Cold R-508B vapour returns to a freezer's second compressor through a line that must follow the compressor as it rocks on rubber mounts, by an assumed 1 mm in any direction. In mm as x/y/z from the centreline, the cabinet's front and the ground, it joins two upward-facing 9.5 mm sockets, 10 mm deep, with mouths at 65/750/290 on a fixed accumulator and 250/665/340 on the compressor. The pressure is at most 12 bar, the line is wrapped in 19 mm of foam insulation, and over the compressor the room for both lies between its top at z 318 and the deck's ceiling at z 435, within x 490 and y 815; 3,000 lines a year are needed.

The sockets are only 204 mm apart in plan. Joined directly, each millimetre of crosswise rocking would put about 3 × 110,000 × 9.5 / 204² = 75 MPa into the tube, day and night. I therefore take the line the long way round: 365 mm to the right, 210 mm forward, then back on itself in legs of 100, 125 and 80 mm. By the same sum the longest leg alone brings the stress down to about 24 MPa, and the legs across it give way to rocking in the other direction.

The loop lies flat at z 395. With its insulation it is 47.5 mm thick, which leaves 16 mm to the ceiling and 53 mm to the compressor. Neighbouring legs are at least 80 mm apart, so their insulation does not touch.

The line is 9.5 × 0.7 mm copper tube, about 980 mm long. Bends have a 30 mm radius, because the insulation's own radius is 23.75 mm and it would buckle round a tighter one.

The model, in build123d:

```python
"""Second suction. The origin is the tube's end in the accumulator's socket, at 65/750/280 in the brief's x/y/z; the axes point the same way."""

from math import cos, radians
from build123d import *

WIDTH, HEIGHT = 1030, 1980
DEPTH = 820
CLEARANCE, DECK_TOP = 75, 435
WALL = 135
SKIN = 1
SIDE, CAB_H, MID = WIDTH / 2, HEIGHT - DECK_TOP, (HEIGHT + DECK_TOP) / 2
ROOM_X, ROOM_Y, ROOM_H = SIDE - WALL, DEPTH - WALL, CAB_H - 2 * WALL
GAP = 20
DOOR_T = 105
FRONT = -GAP - DOOR_T
GUARD_Z = 640
CONSOLE_X = -290
CONSOLE_Z = 1267
TIERS = (208, 170, 178)
DECK_FRONT = -55
FLOOR_T = 3
FLOOR = CLEARANCE + FLOOR_T
COIL_X, COIL_Z, PLENUM = 275, 260, 130
PASSES = 8
PASS_PITCH = 36
COIL_Y = DECK_FRONT + PLENUM / 2
TUBE_END = COIL_X - 205
COLLARS = [PASS_PITCH * (PASSES / 2 - 0.25 - k) for k in range(PASSES)]
ROWS = [(COIL_Y + row * PASS_PITCH * cos(radians(30)), up) for row, up in ((1, 1), (0, -1), (-1, 1))]  # the middle row is turned over, which staggers it
PASS_AT = [(y, COIL_Z + up * z) for y, up in ROWS for z in COLLARS]  # the gas runs against the air
LARGE, MEDIUM, SMALL, CAPILLARY, CONDUIT = (9.5, 0.7, 20), (8, 0.7, 18), (6, 0.7, 18), (2.2, 0.6, 30), (12, 1, 30)  # d, wall, bend
COLD = (*LARGE[:2], 30)  # wider bends for the lagging
WIDE_CAPILLARY = (CAPILLARY[0], 0.5, CAPILLARY[2])  # stage one carries the heat of stage two's compressor as well
SOCKET = 10
FOOT_H = 30
COMPRESSORS, ACCUMULATORS, DRIERS = ((300, 310), (300, 640)), ((-30, 370, FOOT_H), (40, 750, FOOT_H)), ((-200, 60), (-370, 640))
SEPARATOR, EXCHANGER, TANK, RISER, LOOP_IN = (60, 490), (-180, 660), (-150, 300), (-300, 755), (-60, 60)
DRIER_TOP = 330
DRIER_L = 110
REDUCER_TOP = 310
REDUCER_L = 30
TEE_ARM, LIQUID_X, SPIRAL_W = 20, -130, 70
WRAP_FRONT, WRAP_Z, COIL_END = 120, [1680 - 140 * k for k in range(8)], 40
SUCTION, OIL_IN, DISCHARGE = (-50, 25, 262), (-50, -25, 262), (-150, 0, 122)
ACC_IN, ACC_OUT, ACC_SPARE = (-25, 0, 182), (25, 0, 182), (0, -25, 182)
SEP_IN, SEP_OUT, SEP_OIL, TANK_PORT = (-65, 0, 122), (-20, 0, 222), (20, 0, 222), (0, 0, 252)
BOIL_IN, BOIL_OUT, GAS_IN, LIQUID_OUT = (-50, -80, 182), (50, -80, 182), (50, 80, 182), (-50, 80, 182)
RIGHT, LEFT, BACK, FORE, UP, DOWN = (1, 0, 0), (-1, 0, 0), (0, 1, 0), (0, -1, 0), (0, 0, 1), (0, 0, -1)
CUT = Mode.SUBTRACT


def at(x, y, z, way=UP, across=None):
    """A place whose z points along way and whose x points along across."""
    return Plane((x, y, z), across or (BACK if way[0] else RIGHT), way).location


def port(vessel, mouth, way=UP):
    """Where a tube ends in a vessel's socket."""
    return tuple(Vector(0, 0, FLOOR) + Vector(vessel) + Vector(mouth) - Vector(way) * SOCKET)


def arch(start, end, top, *via):
    return [start, *[(*point[:2], top) for point in (start, *via, end)], end]


def conduit(first, second, depths):
    """Each end stands through a hole in a skin, which holds it while the foam rises."""
    return CONDUIT, [tuple((place * Pos(Z=-z)).position) for place, z in zip((first, first, second, second), (-SKIN, *depths, -SKIN))]


def wraps(size, *passes):
    """To and fro on the liner's three walls."""
    x, y = ROOM_X + SKIN + size[0] / 2, ROOM_Y + SKIN + size[0] / 2
    return [(*point, WRAP_Z[k]) for k in passes for point in [(x, WRAP_FRONT), (x, y), (-x, y), (-x, WRAP_FRONT)][::(-1) ** k]]


def raised(point, by):
    return (*point[:2], point[2] + by)


def spiral(drier, hand, turns):
    """Down from a drier and round a falling coil, which it leaves toward the back."""
    x, y = drier
    ring = [(x, y), (x + hand * SPIRAL_W, y), (x + hand * SPIRAL_W, y + SPIRAL_W), (x, y + SPIRAL_W)]
    return [(x, y, DRIER_TOP - DRIER_L + SOCKET), *[(*ring[k % 4], 175 - k) for k in range(4 * turns + 2)]]


BEZEL, PANEL, HOOD = [at(CONSOLE_X, FRONT, CONSOLE_Z + sum(TIERS[:k]) + h / 2, FORE) for k, h in enumerate(TIERS)]
TEE = at(*LOOP_IN, DRIER_TOP - TEE_ARM)
GROMMET_Y, GROMMET_Z, CABLE_X, CABLE_Y, PROBE_X = (120, -75), 1700, 465, 230, -440
GROMMETS = [*[at(SIDE, y, GROMMET_Z, RIGHT) for y in GROMMET_Y], PANEL * Pos(135, 10), at(CABLE_X, CABLE_Y, DECK_TOP, DOWN)]
PROBE_SEALS = [at(-ROOM_X, 330, GUARD_Z, RIGHT), at(PROBE_X, 140, DECK_TOP, DOWN)]
WRAP_TOP, UPPER, LOWER = MID + ROOM_H / 2 + SKIN + MEDIUM[0] / 2, wraps(LARGE, 0, 1, 2), wraps(LARGE, 5, 6, 7)[:-2]
TAIL, INLETS = port(ACCUMULATORS[1], ACC_IN), [port(spot, SUCTION) for spot in COMPRESSORS]
LOOP_X, LOOP_Y, LOOP_LOW, LOOP_HIGH = SIDE - 28, SKIN + LARGE[0] / 2, DECK_TOP + 28, HEIGHT - 28
TUBES = {
    # the evaporator: the bender takes 6 m, so it is four lengths whose ends slide into each other
    "Ceiling coil": (MEDIUM, [
        (*RISER, REDUCER_TOP - SOCKET), (*RISER, WRAP_TOP),
        *[(x, WRAP_FRONT + y, WRAP_TOP) for x, y in ((RISER[0], 0), (-50, 0), (-50, 480), (200, 480), (200, 0), (410, 0))],
        (410, WRAP_FRONT, WRAP_TOP - 42), (*UPPER[0][:2], WRAP_TOP - 76), raised(UPPER[0], COIL_END - SOCKET)]),
    "Wall coil": (LARGE, [raised(UPPER[0], COIL_END), *UPPER, raised(UPPER[-1], -COIL_END)]),
    "Middle coil": (MEDIUM, [raised(UPPER[-1], SOCKET - COIL_END), *wraps(MEDIUM, 3, 4), raised(LOWER[0], COIL_END - SOCKET)]),
    "Bottom coil": (LARGE, [raised(LOWER[0], COIL_END), *LOWER, (TAIL[0], *LOWER[-1][1:]), (*TAIL[:2], WRAP_Z[-1]), TAIL]),
    "Frame loop": (LARGE, [  # warm liquid keeps the gasket's seat dry
        (*LOOP_IN, DRIER_TOP - SOCKET), (*LOOP_IN, LOOP_LOW),
        *[(x, LOOP_Y, z) for x, z in ((LOOP_IN[0], LOOP_LOW), (LOOP_X, LOOP_LOW), (LOOP_X, LOOP_HIGH), (-LOOP_X, LOOP_HIGH), (-LOOP_X, LOOP_LOW), (DRIERS[0][0], LOOP_LOW))],
        (*DRIERS[0], LOOP_LOW), (*DRIERS[0], DRIER_TOP - SOCKET)]),
    "First discharge": (MEDIUM, [port(COMPRESSORS[0], DISCHARGE, LEFT), (15, COMPRESSORS[0][1], FLOOR + DISCHARGE[2]), (15, COMPRESSORS[0][1], PASS_AT[0][1]),
                                 (15, *PASS_AT[0]), (TUBE_END + SOCKET, *PASS_AT[0])]),
    "First liquid line": (MEDIUM, [(TUBE_END + SOCKET, *PASS_AT[-1]), (LIQUID_X, *PASS_AT[-1]), *[(x, y, TEE.position.Z) for x, y in (
        (LIQUID_X, PASS_AT[-1][0]), (LIQUID_X, LOOP_IN[1]), (LOOP_IN[0] - TEE_ARM + SOCKET, LOOP_IN[1]))]]),
    "First capillary": (WIDE_CAPILLARY, [*spiral(DRIERS[0], -1, 6), *arch((DRIERS[0][0] - SPIRAL_W, 500, 150), port(EXCHANGER, BOIL_IN), 305)]),
    "First return": (COLD, arch(port(EXCHANGER, BOIL_OUT), port(ACCUMULATORS[0], ACC_IN), 345)),
    # loops in the suction and oil lines take up the compressors' rocking
    "First suction": (COLD, arch(port(ACCUMULATORS[0], ACC_OUT), INLETS[0], 395, (90, ACCUMULATORS[0][1]), (90, 185), (170, 185), (170, INLETS[0][1]))),
    "Second discharge": (MEDIUM, [  # its loop before the rear vents is the desuperheater
        port(COMPRESSORS[1], DISCHARGE, LEFT), *[(x, y, FLOOR + DISCHARGE[2]) for x, y in ((120, COMPRESSORS[1][1]), (120, 795), (460, 795))],
        *[(x, y, 140) for x, y in ((460, 795), (120, 795), (120, 600), (-50, 600))],
        *[(-50, y, FLOOR + SEP_IN[2]) for y in (600, SEPARATOR[1])], port(SEPARATOR, SEP_IN, LEFT)]),
    "Second gas line": (LARGE, arch(port(SEPARATOR, SEP_OUT), port(EXCHANGER, GAS_IN), 365)),
    "Second liquid line": (COLD, arch(port(EXCHANGER, LIQUID_OUT), (*DRIERS[1], DRIER_TOP - SOCKET), 380)),
    "Second capillary": (CAPILLARY, [*spiral(DRIERS[1], 1, 6), (*RISER, 150), (*RISER, REDUCER_TOP - REDUCER_L + SOCKET)]),
    "Second suction": (COLD, arch(port(ACCUMULATORS[1], ACC_OUT), INLETS[1], 395, (430, ACCUMULATORS[1][1]), (430, 540), (330, 540), (330, INLETS[1][1]))),
    "Oil return": (SMALL, arch(port(SEPARATOR, SEP_OIL), port(COMPRESSORS[1], OIL_IN), 390, (SEPARATOR[0] + SEP_OIL[0], 430), (INLETS[1][0], 430))),
    "Tank line": (SMALL, arch(port(TANK, TANK_PORT), port(ACCUMULATORS[1], ACC_SPARE), 395)),
    "Cabinet conduit": conduit(GROMMETS[3], GROMMETS[0], (GROMMET_Z - DECK_TOP, SIDE - CABLE_X)),
    "Door conduit": conduit(*GROMMETS[1:3], (100, GROMMET_Y[1] - FRONT)),
    "Probe conduit": conduit(*PROBE_SEALS, (-ROOM_X - PROBE_X, 60)),
}


def bent_tube(size, points):
    d, wall, radius = size
    with BuildPart() as tube:
        with BuildLine() as path:
            FilletPolyline(*[Vector(p) - Vector(points[0]) for p in points], radius=radius)
        with BuildSketch(Plane((0, 0, 0), z_dir=Vector(points[1]) - Vector(points[0]))):
            Circle(d / 2)
            if wall:
                Circle(d / 2 - wall, mode=CUT)
        sweep(path=path.wire())
    return tube.part


result = bent_tube(*TUBES['Second suction'])
```
